- Lever by which a small servo turns a control surface of a tunnel glider. The same part serves ailerons, elevator and rudder.
- Datum: the hinge line, on the surface's taped face; x aft, depth measured away from that face.
- The surface is 2.5 mm acrylic. It has a slot of 6.1 x 2.6 mm, long side along x, centred at x = 9.5. Its hinge edge may be bevelled as far as x = 2.2.
- A 1 mm wire pushrod hooks in from the side, 10 mm deep, straight below the hinge.
- The taped face must stay smooth.
- The servo's arm is 7 mm long and gives 0.07 N m at stall, so 10 N at the pushrod in neutral. At 30° throw the arm stands askew to the pushrod: its lever shrinks to 5.22 mm with the surface swung toward its taped face and to 4.57 mm the other way, so 13.4 N and 15.3 N. Throw is up to 30° each way.
- Eight a year.

Cut from the surface's own 2.5 mm acrylic sheet, the horn fits the slot and can be solvent-cemented. A 6 mm tab fills the slot and ends level with the taped face.

The foot runs from x = 3 to 16, behind the bevel, and bears on the surface's underside. From there the sides taper forward to a rounded eye of 2.5 mm radius. The eye lies straight below the hinge, so the horn's own lever is nearly the same for up and down: at 30° it is 8.9 mm toward the taped face and 8.4 mm the other way.

The hole is 1.1 mm, finished with a drill, so the wire turns freely with 0.1 mm of play.

The tab is loaded most at stall with the surface swung 30° toward its taped face. The pushrod's 13.4 N then lies 27° off the foot's line: 12 N along the foot, 7.5 mm below it, and 6 N square to it, 9.5 mm ahead of the tab's middle. If the tab alone carried them, the bending stress would be (90 + 57) N mm / 15 mm³ = 9.8 MPa; acrylic breaks at about 70 MPa. Across the eye's hole, 15.3 N makes 1.6 MPa.

CAD program (build123d, mm):

```python
"""Horn. Its origin lies on the hinge line, on the taped face: x aft, depth along -y. Its tab is cemented into its surface from the other face."""

from math import acos, atan2, cos, degrees, dist, radians, sin
from build123d import *

PLATE = 2.5  # white acrylic of the airplane
SMALL_TAB = 6  # length along x, in the surface's slot
HORN_R, HORN_EYE_R, HORN_BASE = 10, 2.5, (3, 16)
PUSHROD_HOLE = 1.1


def polar(origin, length, angle):
    return origin[0] + length * cos(radians(angle)), origin[1] + length * sin(radians(angle))


def bearing(a, b):
    return degrees(atan2(b[1] - a[1], b[0] - a[0]))


eye = (0, -HORN_R)
with BuildPart() as part:
    with BuildSketch():
        with BuildLine():
            front, rear = (HORN_BASE[0], -PLATE), (HORN_BASE[1], -PLATE)
            ends = [polar(eye, HORN_EYE_R, bearing(eye, p) + way * degrees(acos(HORN_EYE_R / dist(eye, p)))) for p, way in ((front, 1), (rear, -1))]
            Polyline(ends[0], front, rear, ends[1])
            ThreePointArc(ends[0], polar(eye, HORN_EYE_R, 225), ends[1])
        make_face()
        with Locations((sum(HORN_BASE) / 2, -PLATE / 2)):
            Rectangle(SMALL_TAB, PLATE)
    extrude(amount=PLATE / 2, both=True)
    with Locations(eye):
        Hole(PUSHROD_HOLE / 2)

result = part.part
```
